The dust chamber of a robot vacuum has a hinged lid that fits inside its walls. This part seals the gap round the lid. Here x runs forward from the inside of the chamber's rear wall, and depths are below the lid's underside.

- Chamber walls inside: rear at x 0, sides at y ±73, rear corners of radius 44.
- Lid: its edge lies 0.4 mm inside the walls. A rib under it, 3.2 deep, follows the walls with its outer face 2.4 mm inside them. The seal lies between rib and wall, glued to the lid.
- Sealed length: both sides and the rear, up to x 46. The front is sealed elsewhere.
- The lid swings on an axis at x 51.8, level with its underside, each time the user empties the dust.
- Suction to 3,000 Pa, fine dust, some damp.
- It must also keep the lid from falling open while the drawer is carried.
- 50,000 a year.

The gap closes sideways, not from above, so the seal has to be squeezed between rib and wall. Soft foam does that with little force from the user's thumb, and forgives the mouldings' tolerances.

The band is 3.5 mm wide where the room is 2.4, so the wall presses it by 1.1 mm, about a third. That seals, and its friction holds the lid shut. It is 3 mm thick, so the 3.2 mm rib backs it over its full depth.

Its outline follows the chamber's: 1.1 mm beyond the wall outside, 2.4 mm within it inside, with corner radii of 45.1 and 41.6. It ends square at x 46 on both sides, which leaves the front open.

The whole shape is flat and of one thickness, so it is cut from sheet in one stroke, with no joint at the corners to leak.

CAD program (CadQuery, mm):

```python
"""Lid seal. Foam round three sides of the lid; the chamber's wall squeezes it by a third, and so holds the lid shut.
Here the inside of the chamber's rear wall is at x -140.6, and the lid's underside at z 3."""

import cadquery as cq

BIN_X = -86
DUST_X, DUST_HALF, DUST_CORNER = -140.6, 73, 44
LID_SEAL_W, LID_SEAL_T, LID_SEAL_RIB, LID_SEAL_X = 3.5, 3, 2.4, -94.6  # the rib stands this far inside the chamber's wall


def dust_block(height, grow=0, front=BIN_X):
    rear = DUST_X - grow
    return (
        cq.Workplane("XY", origin=(rear, 0, 0))
        .box(front - rear, 2 * (DUST_HALF + grow), height, centered=(False, True, False))
        .edges("|Z and <X")
        .fillet(DUST_CORNER + grow)
    )


seal = dust_block(LID_SEAL_T, LID_SEAL_W - LID_SEAL_RIB, LID_SEAL_X).cut(dust_block(LID_SEAL_T, -LID_SEAL_RIB))

result = seal
```
